We need the plate that ties a welding robot's base to the workshop floor, 300 a year. Take the robot's vertical axis as the datum, with the plate's underside on the floor.

Four M16 anchors stand at 170 mm fore and aft and 235 mm to each side. The base on top is a drum 330 mm across with a connector box running back to 230 mm. It has eight tapped M10 holes on a 280 mm circle, the first 22.5 degrees from straight ahead. Inside the drum a hollow column, 143 mm wide at its mouth, holds nine M10 screws on a 96 mm circle. A fitter must be able to retighten them from below with this plate in place.

A crash into the robot's own stops tips the base with about 6 kN m, or twists it about the axis with about 16 kN m. The floor is flat, and the pad is 600 mm square.

The plate spreads a tipping moment to four anchors and must lie flat on the floor. Laser-cut S235 suits a flat part with large holes.

I make it 520 mm square, which leaves 25 mm from the side anchors to the edge. Tipping fore and aft pulls 6,000 / 0.34 / 2 = 8.8 kN on each of two anchors, and tipping sideways 6,000 / 0.47 / 2 = 6.4 kN. The arm turns, so the worst tip lies between the two and pulls √(8.8² + 6.4²) = 10.9 kN on one anchor, 125 mm outside the drum. Over a 250 mm width of 12 mm plate, that gives 6 × 10,900 × 125 / (250 × 12²) = 227 MPa, only just under the steel's 235. The twist puts 16,000 / (4 × 0.29) = 13.8 kN on each anchor, or 13,800 / (16 × 12) = 72 MPa in its hole.

The base screws come up from below, so their heads must not stand out. Each hole has a 90 degree countersink 23.4 mm wide, which uses about half the thickness and sinks the head 0.5 mm. A 160 mm opening in the middle clears the column's mouth, so a driver reaches the inner screws.

CAD program (CadQuery, mm):

```python
"""Foot plate."""

import cadquery as cq

CLEAR = {3: 3.4, 4: 4.5, 5: 5.5, 6: 6.6, 8: 9, 10: 11, 12: 13.5, 16: 18, 25: 25.5, 32: 32.5}
LEAD = 0.5  # lead-in chamfer

FOOT, FOOT_T, FOOT_R = 520, 12, 20
FOOT_WAY = 160  # a driver reaches the J1 output screws through the foot plate
FOOT_SINK = 23.4

foot_blank = (
    cq.Workplane("XY")
    .box(FOOT, FOOT, FOOT_T, centered=(True, True, False))
    .edges("|Z")
    .fillet(FOOT_R)
    .faces(">Z")
    .edges()
    .chamfer(LEAD)
)

result = (
    foot_blank
    .faces(">Z")
    .workplane(origin=(0, 0, 0))
    .hole(FOOT_WAY)
    .faces(">Z")
    .workplane(origin=(0, 0, 0))
    .rect(340, 470, forConstruction=True)
    .vertices()
    .hole(CLEAR[16])
    # the base is screwed to the plate from below
    .faces("<Z")
    .workplane(origin=(0, 0, 0))
    .polarArray(280 / 2, 22.5, 360, 8)
    .cskHole(CLEAR[10], FOOT_SINK, 90)
)
```
